Please design the shelf that holds the tail pitch servo beside a vertical fin.

Zero is the middle of the servo's ears, on their upper face. The servo's body is 35.5 x 15 mm and rises through the shelf; its ears press against the shelf from below, with M2.5 screws at ±21.25 along and ±4 across. The fin's face stands 13 mm to one side, parallel to the servo's length. It has two M3 clearance holes at ±27 along, 3 mm above zero, with the screws coming through from the far side.

The servo's arm ends 25.5 mm along and 18.5 mm up, and can push or pull there with 156 N, square to the fin. One per aircraft, 100 a year, used outdoors.

The fin's screws come in sideways, so the shelf must be thick enough to take a thread in its edge. I use 6 mm 6061 flat bar, milled, with the M3 threads at mid-thickness and 8 mm deep.

The arm's force acts 15.5 mm above those screws and pries the edge off the fin: 156 × 15.5/3 = 0.8 kN, plus the direct pull, nearly all on the screw beside the arm's end. Deep threads matter more here than a strong alloy.

The plate is 62 x 26 mm. Half the width is the 13 mm to the fin, and the length leaves 4 mm beyond each M3 axis. The opening is 36 x 15.5 mm, a quarter millimetre clear round the servo, with 2.1 mm corners that a small cutter can reach. Between the opening and each end, 13 mm of metal holds both the servo's threads and the edge thread, with 3 mm between them.

The part in FreeCAD (millimetres):

```python
"""Tail servo plate."""

import FreeCAD as App
import Part
from FreeCAD import Vector

DOWN = Vector(0, 0, -1)
FORE = Vector(0, -1, 0)
SIDES = (1, -1)
PITCH = {2.5: 0.45, 3: 0.5, 4: 0.7, 5: 0.8}  # ISO metric coarse
SMALL_CORNER = 2

SHORT_END = 11
RUN_OUT = 1
LINK_EYE_L = 9
EYE_LINK_L = LINK_EYE_L + RUN_OUT + SHORT_END
SERVO = dict(l=35.5, w=15, holes=[(x, y) for x in (-21.25, 21.25) for y in (-4, 4)])
SERVO_PLATE_T = 6
TAIL_X = -68
FIN_X, FIN_T = -19, 3
PITCH_PLATE_T = 6
SLEEVE_COLLAR_L = 6
TAIL_RING_T = 6
TAIL_RING_Z = -EYE_LINK_L - PITCH_PLATE_T / 2 - SLEEVE_COLLAR_L - TAIL_RING_T / 2
TAIL_SERVO_PLATE_L, TAIL_SERVO_PLATE_PITCH = 62, 54
TAIL_SERVO_PLATE_W = 2 * (FIN_X - FIN_T - TAIL_X + TAIL_RING_Z)
# Each place is a point and the direction out of the work.
SERVO_TAPS = [(Vector(x, y, 0), DOWN) for x, y in SERVO["holes"]]
TAIL_SERVO_PLATE_TAPS = [(Vector(s * TAIL_SERVO_PLATE_PITCH / 2, -TAIL_SERVO_PLATE_W / 2, SERVO_PLATE_T / 2), FORE) for s in SIDES]


def drill(part, places, d, depth):
    return part.cut([Part.makeCylinder(d / 2, depth, point, out * -1) for point, out in places])


def tap(part, places, d, depth):
    """A blind thread, with its core hole three pitches deeper."""
    part = drill(part, places, d, depth)
    return drill(part, places, d - PITCH[d], depth + 3 * PITCH[d])


def servo_plate(length, width):
    part = Part.makeBox(length, width, SERVO_PLATE_T, Vector(-length / 2, -width / 2, 0))
    l, w = SERVO["l"] + 0.5, SERVO["w"] + 0.5
    window = Part.makeBox(l, w, SERVO_PLATE_T, Vector(-l / 2, -w / 2, 0))
    corners = [e for e in window.Edges if e.BoundBox.ZLength > SERVO_PLATE_T / 2]
    part = part.cut(window.makeFillet(SMALL_CORNER + 0.1, corners))
    return drill(part, SERVO_TAPS, 2.5, SERVO_PLATE_T)


part = servo_plate(TAIL_SERVO_PLATE_L, TAIL_SERVO_PLATE_W)
result = tap(part, TAIL_SERVO_PLATE_TAPS, 3, 8)
Part.show(result)
```
